This body of a wall-hung motor drive carries and cools everything, and keeps dusty, dripping cooling air away from the electronics; 20,000 are needed a year. From mid-line, feet and wall, it hangs on M6 screws at x ±50, heights 6 and 319, and holds a 95 W module (base 48 x 56.7, 12 high, two M4 53 apart) at height 222, under a board 118 wide whose underside is 90.6 out; two capacitors, 35 across and 80 long, point back from the board at x ±25, height 155, and no 12.5 mm ball may reach them. It also takes a choke, 81 x 95.4 x 47.4 over its coils with a core of 81 x 80 x 32, to be potted at height 78 on four M4 at 65 x 64, a fan 80 x 80 x 25 on an upright axis 46 out with its top at 297, and lids 124 wide whose faces are 124 out. A grille clips in over the fan. For the cables it takes an entry plate at height 14 on two M4 at x ±15, 83 out, a plate of shield saddles on two M4 at x ±54.5, height 37.5, 93 out, and two M5 earth screws at x ±52, height 50, 107 out. The drive weighs about 5 kg.

Air and electronics need a wall between them, so a 3 mm floor, 75 to 78 out, divides the body into a duct and a room. Die casting in A380 suits 20,000 a year and makes floor, fins, well and posts in one piece.

The module's height puts its pad at 78.5, milled from 0.5 of stock so that the grease film stays thin. Ten fins behind it are 4.4 thick at the root and taper toward the wall, as the die needs. The choke's well is 86 x 105 at its mouth and reaches back to 20.5, with its outside in the air stream. Holes of 38 let the capacitors stand in the duct.

The air slots taper and open at the wall face, so they need no slides. Blades behind the side slots leave gaps under 10, which stop the ball. Keyholes at the top and open slots at the feet let one person hang the drive on screws already in the wall. The feet go behind the lower heads first, with the top leaning out: pushed straight back, with the drive lifted by the keyholes' 9, they would strike heads of 12, whose axes then lie only 3 below them.

The part in CadQuery (millimetres):

```python
"""Chassis, drawn lying on its back: X across from the mid-line, Y up the wall from the feet, Z out from the wall."""

from math import copysign, radians, tan
import cadquery as cq

WIDTH = 128
HEIGHT = 327
SIDES = (-1, 1)
M3_CLEAR = 3.4
PITCH, RUN_OUT, LEAD_IN = {3: 0.5, 4: 0.7, 5: 0.8}, 1.5, 0.4
END_DRAFT, OUTER_DRAFT, INNER_DRAFT, ROOM_DRAFT, BOSS_DRAFT = 0.5, 0.75, 1.2, 1.5, 2
BODY_LOW, BODY_TOP = 10, 303  # at the wall
BODY_MID, BODY_H = (BODY_LOW + BODY_TOP) / 2, BODY_TOP - BODY_LOW
DUCT_W, DUCT_R, CAST_EDGE, CAST_WALL, CAST_R, FLOOR_R = 118.5, 3, 2.6, 3, 1, 1.5
STEP_Z, RIM_Z = 75, 116
LUG_STOCK = 0.8  # milled off the entry plate's lugs
FLOOR_Z, REBATE_Z, ROOM_X, ROOM_TOP, ROOM_R = STEP_Z + CAST_WALL, 113, 61, 299, 4  # electronics room, at the lids' rebate
FLANGE_T, PAD_T, PAD_X, FLANGE_SHOULDER, FLANGE_R = 2.5, 4, 43, 324.3, 2.5
FIX_X, FIX_LOW, FIX_PITCH, FIX_SLOT = 50, 6, 313, 7  # wall face: four M6 on 100 x 313
KEYHOLE_D, KEYHOLE_DROP = 13, 9
FLUTE_D = 13.5  # flutes in the bottom wall pass the heads of the lower wall screws
GUSSET_ROOT, GUSSET_TIP, FOOT_X, FOOT_L, FOOT_R = 2.8, 1.3, 41, 12, 1.5
GUSSETS = [(BODY_TOP - 1, 316.5, 19), (BODY_LOW + 1, 2.5, 12)]  # root, tip, depth at the root
INLET_Y, INLET_PITCH, INLET_MOUTH, INLET_TIP, INLET_DEPTH = 141.5, 21.5, 15.5, 4, 56
INLET_YS = [INLET_Y + k * INLET_PITCH for k in (-1, 0, 1)]
BAFFLE_X, BAFFLE_W, BAFFLE_TIP_Z = 49, 10, 4  # a blade behind each inlet keeps fingers off the link capacitors
VENT_COUNT, VENT_PITCH, VENT_MOUTH, VENT_TIP = 5, 15, 9, 6  # in the bottom end
FIN_COUNT, FIN_PITCH, FIN_ROOT, FIN_R, FIN_LOW, FIN_TIP_Z = 10, 10.6, 4.4, 2, 181, 8
FIN_LENGTH, OUTER_FIN_LENGTH = 82, 66  # the outer fins leave room for the fan's lead
SINK_W, SINK_L, SINK_R, SINK_Z, SINK_SLOPE, SINK_BOSS_Z = 87.4, 73, 4, 72.5, 30, 67.5  # the heat sink's base
SEAT_W, SEAT_L, SEAT_R, SEAT_SLOPE = 67, 60.7, 3, 10  # the module's pad
BAY_W, BAY_LOW, BAY_Z, CHEEK_LOW, CHEEK_X, HOOD_LOW, HOOD_R, HOOD_ROOT = 88, 266.5, 87.5, 291, 47.5, 265.3, 4, 0.8  # fan bay
WELL_W, WELL_H, WELL_R, WELL_OUTER_R, WELL_Z = 86, 105, 4, 6, 20.5  # choke well
POST_X, LOW_POST_X, POST_D, POST_CORE, POST_CORE_Z, POST_RIB = 52, 49.5, 8, 5.6, 90, 3.8
POWER_LID_SCREWS = [(s * POST_X, 93) for s in SIDES]
TERMINAL_LID_SCREWS = [(s * LOW_POST_X, 26) for s in SIDES]
POSTS = POWER_LID_SCREWS + TERMINAL_LID_SCREWS
BOSS_X = 54.5  # the bosses along the side walls
EARTH_SCREWS, EARTH_Z, EARTH_BOSS = [(s * POST_X, 50) for s in SIDES], 107, 10  # M5; ring lugs DIN 46234 lie flat over saddles and cores
LEAD_HOLE = (-48.5, 256)
LEAD_HOLE_D = 10
TOP_SCREW_X = 52.5
TOP_SCREW_Y = 302.2
TOP_SCREW_Z = 95.5
SUNK_SEAT = 6.3
CHOKE_Y = 78
CHOKE_Z = 34
LIMB = 16
AIR_GAP = 1
WINDOW_L = 3 * LIMB
LIMB_PITCH = 2 * LIMB
YOKE_X = (WINDOW_L + AIR_GAP + LIMB) / 2
CHOKE_SCREWS = [(a * YOKE_X, CHOKE_Y + b * LIMB_PITCH) for a in SIDES for b in SIDES]
MODULE_Y = 222
MODULE_H = 12
MODULE_HOLES = 53
SEAT_Z, GREASE = 78.5, 0.1
MODULE_SCREWS = [(s * MODULE_HOLES / 2, MODULE_Y) for s in SIDES]
POWER_Z = SEAT_Z + GREASE + MODULE_H
POWER_SCREWS = [(-BOSS_X, 152), (BOSS_X, 152), (-BOSS_X, 238), (BOSS_X, 258.5)]
CAN_HOLE = 38
CANS = [(s * 25, 155) for s in SIDES]
TERMINAL_Y = 74
HOUSING_SCREWS = [(s * BOSS_X, TERMINAL_Y) for s in SIDES]
ENTRY_SEAT = 14
ENTRY_SCREW_X, ENTRY_SCREW_Z, LUG_W, LUG_L, LUG_THREAD, BACKING_X = 15, 83, 9, 12, 7.6, 56.5
SHIELD_Z = 93
SHIELD_SCREWS = [(s * BOSS_X, 37.5) for s in SIDES]
LID_W = 124
LID_TOP = 300
LID_Z = 124
LID_T = 1
LID_CORNER = 5.5
REBATE_PLAY = 0.5
SEAM = 0.4
WALL_BOSSES = [(SHIELD_SCREWS, 4, SHIELD_Z, 8), (POWER_SCREWS + HOUSING_SCREWS, 3, POWER_Z, 9)]
TAPPED = [*WALL_BOSSES, (EARTH_SCREWS, 5, EARTH_Z, 12), (POSTS, 4, LID_Z - LID_T, 8.5), (CHOKE_SCREWS, 4, CHOKE_Z, 10.5), (MODULE_SCREWS, 4, SEAT_Z, 7.4)]


def lean(length, angle):
    return length * tan(radians(angle))


def outline(w, h, r=0, at=((0, 0),)):
    """Rectangles, rounded by r, about each of the places."""
    sketch = cq.Sketch().push(at).rect(w, h).reset()
    return sketch.vertices().fillet(r) if r else sketch


def symmetric(half):
    """The points of a right half, followed by their mirror images."""
    return [*half, *((-x, y) for x, y in reversed(half))]


def prism(sketch, z0, z1, draft=0, r=0):
    """Extrudes a sketch from z0 to z1; it narrows by the draft on the way, and its far edges are rounded by r."""
    body = cq.Workplane(origin=(0, 0, z0)).placeSketch(sketch).extrude(z1 - z0, taper=draft)
    if r:
        body = body.faces(">Z" if z1 > z0 else "<Z").edges().fillet(r)
    return body


def across(points, x0, x1):
    """Extrudes a side view (Y, Z) from x0 to x1."""
    return cq.Workplane("YZ", origin=(x0, 0, 0)).polyline(points).close().extrude(x1 - x0)


def pins(at, d, z0, z1, draft):
    """Round bosses, d across at z0, which narrow by the draft toward z1."""
    ends = [(z0, d / 2), (z1, d / 2 - lean(abs(z1 - z0), draft))]
    (low, low_r), (high, high_r) = sorted(ends)
    cones = [cq.Solid.makeCone(low_r, high_r, high - low, cq.Vector(x, y, low)) for x, y in at]
    return cq.Workplane(obj=cq.Compound.makeCompound(cones))


def blend(body, added, r):
    """Adds to the body and rounds the roots of what was added."""
    joined = body.union(added)
    old = body.edges().vals() + added.edges().vals()
    roots = cq.Compound.makeCompound(joined.edges().vals()).cut(*old)
    return joined.newObject(roots.Edges()).fillet(r)


def air_slots(plane, middles, mouth, tip):
    """Tapered slots with round ends, open toward the wall."""
    for m in middles:
        plane = (
            plane.moveTo(m - tip / 2, INLET_DEPTH)
            .lineTo(m - mouth / 2, 0)
            .lineTo(m + mouth / 2, 0)
            .lineTo(m + tip / 2, INLET_DEPTH)
            .tangentArcPoint((m - tip / 2, INLET_DEPTH), relative=False)
            .close()
        )
    return plane


def chassis_side():
    slope = lean(RIM_Z, END_DRAFT)
    return [(BODY_LOW, 0), (BODY_TOP, 0), (BODY_TOP - slope, RIM_Z), (BODY_LOW + slope, RIM_Z)]


def tapped_hole(thread, depth):
    """The room of a countersunk, tapped hole under Z = 0."""
    r, core, end = thread / 2, (thread - PITCH[thread]) / 2, -depth - RUN_OUT
    points = [(0, 0), (r + LEAD_IN, 0), (r, -LEAD_IN), (r, -depth), (core, -depth), (core, end), (0, end)]
    return cq.Workplane("XZ").polyline(points).close().revolve(360, (0, 0, 0), (0, 1, 0)).solids().val()


def wall_ribs(spots):
    """From each place to the nearer side wall of the electronics room."""
    ribs = cq.Sketch()
    for x, y in spots:
        wall = copysign(ROOM_X + 1, x)
        ribs = ribs.push([((wall + x) / 2, y)]).rect(abs(wall - x), POST_RIB)
    return ribs.reset()


half, side = DUCT_W / 2, across(chassis_side(), -WIDTH / 2, WIDTH / 2)
section = (
    cq.Workplane("XZ")
    .polyline(symmetric([(half, 0), (half + lean(STEP_Z, OUTER_DRAFT), STEP_Z),
                         (WIDTH / 2 - lean(RIM_Z - STEP_Z, OUTER_DRAFT), STEP_Z), (WIDTH / 2, RIM_Z)]))
    .close()
    .extrude(-HEIGHT)
    .edges(cq.selectors.BoxSelector((-ROOM_X, 0, STEP_Z - 1), (ROOM_X, HEIGHT, STEP_Z + 1)))
    .fillet(CAST_R)
)
flange = (
    cq.Sketch()
    .segment((-half, FLANGE_SHOULDER), (-half, BODY_TOP - 1))
    .segment((half, BODY_TOP - 1))
    .segment((half, FLANGE_SHOULDER))
    .arc((half, FLANGE_SHOULDER), (0, HEIGHT), (-half, FLANGE_SHOULDER))
    .assemble(tag="plate")
    .vertices(">Y", tag="plate")
    .fillet(FLANGE_R)
)
recess = (  # between the flange's pads
    cq.Workplane("XZ")
    .polyline(symmetric([(PAD_X + lean(z, BOSS_DRAFT), z) for z in (FLANGE_T, PAD_T)]))
    .close()
    .extrude(-HEIGHT - 1)
)
pads = outline(half - FOOT_X, FOOT_L, FOOT_R, [(s * (FOOT_X + half) / 2, FOOT_L / 2) for s in SIDES])
slot_d = FIX_SLOT + 2 * lean(PAD_T, BOSS_DRAFT)
fixings = (
    cq.Workplane(origin=(0, 0, PAD_T))
    .pushPoints([(s * FIX_X, y - KEYHOLE_DROP / 2) for s in SIDES for y in (FIX_LOW, FIX_LOW + FIX_PITCH)])
    .slot2D(KEYHOLE_DROP + slot_d, slot_d, 90)
    .extrude(-PAD_T, taper=BOSS_DRAFT)
)
keyholes = [(s * FIX_X, FIX_LOW + FIX_PITCH - KEYHOLE_DROP) for s in SIDES]
# Over the fan, with the cheeks that the grille clips under
hood = (
    prism(outline(BAY_W + CAST_WALL, 2 * (BODY_TOP - HOOD_LOW), HOOD_R, [(0, BODY_TOP)]), FLOOR_Z - 1, BAY_Z + CAST_WALL, BOSS_DRAFT, CAST_EDGE)
    .union(prism(outline(2 * CHEEK_X, 2 * (BODY_TOP - CHEEK_LOW), 0, [(0, BODY_TOP)]), STEP_Z, 0, INNER_DRAFT))
    .intersect(side)
)
bay = prism(outline(BAY_W, 2 * (BODY_TOP - BAY_LOW), DUCT_R, [(0, BODY_TOP)]), 0, BAY_Z, INNER_DRAFT, CAST_R).intersect(
    side.translate((0, CAST_R, 0))
)
feet = [(s * FIX_X, FIX_LOW) for s in SIDES]
flute_walls = prism(outline(DUCT_W - CAST_EDGE, BODY_H - CAST_EDGE, 0, [(0, BODY_MID)]), 0, FLOOR_Z).intersect(
    pins(feet, FLUTE_D + 2 * CAST_EDGE, 0, STEP_Z + 1, -INNER_DRAFT)
)
bosses = cq.Workplane(origin=(0, 0, FLOOR_Z - 1))  # tied to the side walls
for spots, thread, top, _ in WALL_BOSSES:
    boss_d = 2 * thread + 1.5
    bosses = (
        bosses.pushPoints([(copysign(ROOM_X, x), y) for x, y in spots])
        .slot2D(2 * (ROOM_X - BOSS_X) + boss_d, boss_d)
        .extrude(top - FLOOR_Z + 1, taper=BOSS_DRAFT)
    )
bosses = bosses.intersect(prism(outline(2 * ROOM_X, 2 * HEIGHT), STEP_Z, RIM_Z))

# Duct, with the gussets of flange and feet
chassis = side
for root, tip, depth in GUSSETS:
    web = (
        cq.Workplane()
        .polyline([(half - GUSSET_ROOT, root), (half - GUSSET_TIP, tip), (WIDTH / 2, tip), (WIDTH / 2, root)])
        .close()
        .extrude(depth, taper=BOSS_DRAFT)
        .intersect(across([(root, 0), (tip, 0), (tip, PAD_T), (root, depth)], 0, WIDTH / 2))
    )
    chassis = chassis.union(web).union(web.mirror("YZ"))
chassis = chassis.intersect(section)
chassis = chassis.cut(prism(outline(DUCT_W - 2 * CAST_EDGE, BODY_H - 2 * CAST_EDGE, DUCT_R, [(0, BODY_MID)]), 0, STEP_Z, INNER_DRAFT, CAST_R))
# Electronics room, open at its lower end, and the rebate for the lids
chassis = chassis.cut(prism(outline(2 * ROOM_X, 2 * ROOM_TOP, ROOM_R), REBATE_Z, FLOOR_Z, ROOM_DRAFT, FLOOR_R))
rebate = outline(LID_W + 2 * REBATE_PLAY, 2 * (LID_TOP + REBATE_PLAY), LID_CORNER + REBATE_PLAY)
chassis = chassis.cut(prism(rebate, RIM_Z, REBATE_Z, BOSS_DRAFT, CAST_R / 2))
# Wall flange and feet
chassis = chassis.union(prism(flange, 0, PAD_T, BOSS_DRAFT).cut(recess))
chassis = chassis.union(prism(pads, 0, PAD_T, BOSS_DRAFT))
chassis = chassis.union(flute_walls)
chassis = chassis.cut(pins(feet, FLUTE_D, PAD_T, FLOOR_Z, -INNER_DRAFT))
chassis = chassis.cut(pins(keyholes, KEYHOLE_D, PAD_T, 0, BOSS_DRAFT)).cut(fixings)
# Fan bay and air inlets
chassis = blend(chassis, hood, HOOD_ROOT).cut(bay)
chassis = chassis.cut(air_slots(cq.Workplane("YZ", origin=(-WIDTH / 2, 0, 0)), INLET_YS, INLET_MOUTH, INLET_TIP).extrude(WIDTH))
vents = [(k - VENT_COUNT // 2) * VENT_PITCH for k in range(VENT_COUNT)]
chassis = chassis.cut(air_slots(cq.Workplane("XZ"), vents, VENT_MOUTH, VENT_TIP).extrude(-2 * BODY_LOW))
# Heat sink
chassis = blend(chassis, prism(outline(SINK_W, SINK_L, SINK_R, [(0, MODULE_Y)]), STEP_Z + 1, SINK_Z, SINK_SLOPE, FLOOR_R), FLOOR_R)
fins = [(k - (FIN_COUNT - 1) / 2) * FIN_PITCH for k in range(FIN_COUNT)]
for xs, length in ((fins[1:-1], FIN_LENGTH), ((fins[0], fins[-1]), OUTER_FIN_LENGTH)):
    blades = outline(FIN_ROOT, length, FIN_R, [(x, FIN_LOW + length / 2) for x in xs])
    chassis = blend(chassis, prism(blades, STEP_Z + 1, FIN_TIP_Z, INNER_DRAFT), CAST_R)
chassis = chassis.union(pins(MODULE_SCREWS, POST_D, SINK_Z, SINK_BOSS_Z, 2 * BOSS_DRAFT))
chassis = chassis.union(prism(outline(SEAT_W, SEAT_L, SEAT_R, [(0, MODULE_Y)]), FLOOR_Z, SEAT_Z, SEAT_SLOPE))
# Choke well, and the inlets' baffles, of which the lowest stand edgewise on its walls
well = outline(WELL_W + 2 * CAST_EDGE, WELL_H + 2 * CAST_EDGE, WELL_OUTER_R, [(0, CHOKE_Y)])
chassis = blend(chassis, prism(well, STEP_Z + 1, WELL_Z - CAST_EDGE, INNER_DRAFT, CAST_WALL), CAST_R)
for size, x, ys in (((FIN_ROOT, BAFFLE_W), BAFFLE_X, INLET_YS[1:]), ((BAFFLE_W, FIN_ROOT), BAFFLE_X - (BAFFLE_W - FIN_ROOT) / 2, INLET_YS[:1])):
    baffles = outline(*size, FIN_R, [(s * x, y) for s in SIDES for y in ys])
    chassis = blend(chassis, prism(baffles, STEP_Z + 1, BAFFLE_TIP_Z, INNER_DRAFT), CAST_R)
chassis = chassis.cut(prism(outline(WELL_W, WELL_H, WELL_R, [(0, CHOKE_Y)]), FLOOR_Z, WELL_Z, ROOM_DRAFT, CAST_R))
chassis = blend(chassis, pins(CHOKE_SCREWS, POST_D, CHOKE_Z, WELL_Z - 1, -BOSS_DRAFT), CAST_R)
chassis = chassis.cut(pins(CANS, CAN_HOLE, STEP_Z, FLOOR_Z, -BOSS_DRAFT))
chassis = chassis.cut(pins([LEAD_HOLE], LEAD_HOLE_D, STEP_Z, FLOOR_Z, -BOSS_DRAFT))
# Lugs for the entry plate, bosses, and the posts for lids and earth wires, which are cored from the duct
lugs = [(s * ENTRY_SCREW_X, ENTRY_SEAT - LUG_STOCK + LUG_L / 2) for s in SIDES]
chassis = blend(chassis, prism(outline(LUG_W, LUG_L, CAST_R, lugs), FLOOR_Z - 1, ENTRY_SCREW_Z + POST_D / 2, BOSS_DRAFT), CAST_R)
chassis = blend(chassis, bosses, CAST_R)
backing = [(s * BACKING_X, ENTRY_SEAT + (SEAM + POST_RIB) / 2) for s in SIDES]  # short ribs behind the entry plate
for spots, d, top, ribs, rib_top in ((POSTS, POST_D, LID_Z - LID_T, POSTS + backing, REBATE_Z - 3),
                                     (EARTH_SCREWS, EARTH_BOSS, EARTH_Z, EARTH_SCREWS, EARTH_Z - 2)):
    chassis = blend(chassis, pins(spots, d, top, FLOOR_Z - 1, -INNER_DRAFT), CAST_R)
    chassis = blend(chassis, prism(wall_ribs(ribs), FLOOR_Z - 1, rib_top, ROOM_DRAFT), CAST_R)
chassis = chassis.cut(pins(POSTS + EARTH_SCREWS, POST_CORE, STEP_Z - 1.5 * CAST_R, POST_CORE_Z, BOSS_DRAFT))
# Machining
chassis = chassis.cut(prism(outline(2 * (ENTRY_SCREW_X + LUG_W), 2 * ENTRY_SEAT), FLOOR_Z, RIM_Z))
threads = [tapped_hole(thread, depth).moved(cq.Location((x, y, top))) for spots, thread, top, depth in TAPPED for x, y in spots]
threads += [tapped_hole(4, LUG_THREAD).moved(cq.Location((x, ENTRY_SEAT, ENTRY_SCREW_Z), (1, 0, 0), 90)) for x, _ in lugs]
chassis = chassis.cut(cq.Workplane(obj=cq.Compound.makeCompound(threads)))
chassis = (
    chassis.copyWorkplane(cq.Workplane("ZX", origin=(0, TOP_SCREW_Y, 0)))
    .pushPoints([(TOP_SCREW_Z, s * TOP_SCREW_X) for s in SIDES])
    .cskHole(M3_CLEAR, SUNK_SEAT, 90, 2 * CAST_WALL)
)

result = chassis
```
